Please design the pinion that joins a servo's first wheel to its second stage. It spins freely on a fixed hardened pin, 2 m6, at about 11,600 rpm under load, and passes 0.04 N m at stall, in grease.

From its lower end as datum, in mm: it stands on a hard shim, 2.1 x 4, at z 0, and carries a like shim and the next gear at z 3.05. A 1 mm thick steel wheel, pressed on, occupies z 0.15 to 1.15 and must not slip. The driven wheel has 44 teeth, module 0.3, 20°, shift -0.3, at 8.4 from the axis, z 1.5 to 2.8; the reduction is 44:12. Play on the pin adds to the horn's free play, so keep it small. Quantity: 5,000 a year.

Twelve teeth of module 0.3 would be undercut at 20°, so they get a shift of +0.3, just above the 0.298 needed. That also leaves 0.5 mm of steel between tooth root and bore.

The same teeth run the full length. Over the lower 1.15 mm their tips are turned down to 3.8 mm, and this stub acts as a spline for the pressed wheel. The full teeth above form the shoulder it seats against.

I turn the blank from 16MnCr5, ream, hob and case-harden it, since small teeth at this speed wear first. The bore is 2.02 mm, for 0.012 to 0.018 mm of play at nominal size. Hardening and pressing close it slightly, so it is lapped by hand once the wheel is on.

Both ends are coned back to the root, so that only a plain ring runs on the shims.

CAD program (build123d, mm):

```python
"""First pinion."""

import math
from build123d import *

UPPER_SEAM = 25
STAGE_2 = (0.3, 12, 44, 0.3, 0.015)
PRESSURE_ANGLE = 20
GEAR_BORE = 2.02  # 0.012 to 0.028 of play on the m6 pins; reamed, and lapped at the bench instead of honed
SHIM_T = 0.1
FIRST_PINION_L, FIRST_WHEEL_Z, FIRST_WHEEL_T, FIRST_STUB_D = 3.05, 25.25, 1, 3.8
BREAK = 0.15


def pinion_of(stage):
    module, teeth, _, shift, backlash = stage
    return module, teeth, shift, backlash


def tip_radius(gear):
    module, teeth, shift, _ = gear
    return module * (teeth / 2 + 1 + shift)


def root_radius(gear):
    return tip_radius(gear) - 2.25 * gear[0]


FIRST_PINION_Z = UPPER_SEAM + SHIM_T


def polar(radius, angle):
    return radius * math.cos(angle), radius * math.sin(angle)


def half_tooth(gear, radius):
    """Half the angle that an involute tooth spans at a radius."""
    module, teeth, shift, backlash = gear
    pressure, pitch_r = math.radians(PRESSURE_ANGLE), module * teeth / 2
    rolled = math.acos(min(1, pitch_r * math.cos(pressure) / radius))
    thickness = module * (math.pi / 2 + 2 * shift * math.tan(pressure)) - backlash
    return thickness / (2 * pitch_r) + math.tan(pressure) - pressure - math.tan(rolled) + rolled


def gear_outline(gear):
    """Involute teeth with rounded roots, the first on +x."""
    module, teeth, _, _ = gear
    tip, root = tip_radius(gear), root_radius(gear)
    foot = max(root + 0.4 * module, module * teeth / 2 * math.cos(math.radians(PRESSURE_ANGLE)))
    step, wide, narrow = 2 * math.pi / teeth, half_tooth(gear, foot), half_tooth(gear, tip)
    with BuildLine(mode=Mode.PRIVATE) as tooth:
        for side in (-1, 1):
            ThreePointArc(*[polar(r, side * half_tooth(gear, r)) for r in (foot, 0.6 * foot + 0.4 * tip, tip)])
        ThreePointArc(polar(tip, -narrow), (tip, 0), polar(tip, narrow))
        ThreePointArc(polar(foot, wide), polar(root, step / 2), polar(foot, step - wide))
    with BuildSketch(mode=Mode.PRIVATE) as outline:
        make_face([edge.rotate(Axis.Z, 360 * k / teeth) for k in range(teeth) for edge in tooth.edges()])
    return outline.sketch


def pinion_profile(gear, length, stub_d=None, stub_from=None, stub_to=None):
    """The turned blank of a pinion as (radius, z), from below. The stub goes through the wheel; the teeth's ends are coned back to the root, so that only a plain ring bears."""
    tip, root = tip_radius(gear), root_radius(gear) - BREAK / 3
    lower, upper = (stub_d / 2 if stub_from == 0 else tip), (stub_d / 2 if stub_to == length else tip)
    shoulder = [(r, stub_to if stub_from == 0 else stub_from) for r in (lower, upper)] if stub_d else []
    return [(root, 0), (lower, BREAK), *shoulder, (upper, length - BREAK), (root, length)]


FIRST_PINION = pinion_profile(pinion_of(STAGE_2), FIRST_PINION_L, FIRST_STUB_D, 0, FIRST_WHEEL_Z + FIRST_WHEEL_T - FIRST_PINION_Z)
gear = pinion_of(STAGE_2)
profile = FIRST_PINION
bore = GEAR_BORE

length = profile[-1][1]
with BuildPart() as part:
    with BuildSketch(Plane.XZ):
        Polygon(*profile, (bore / 2 + BREAK, length), (bore / 2, length - BREAK), (bore / 2, BREAK), (bore / 2 + BREAK, 0), align=None)
    revolve(axis=Axis.Z)
    extrude(gear_outline(gear), length, mode=Mode.INTERSECT)

result = part.part
```
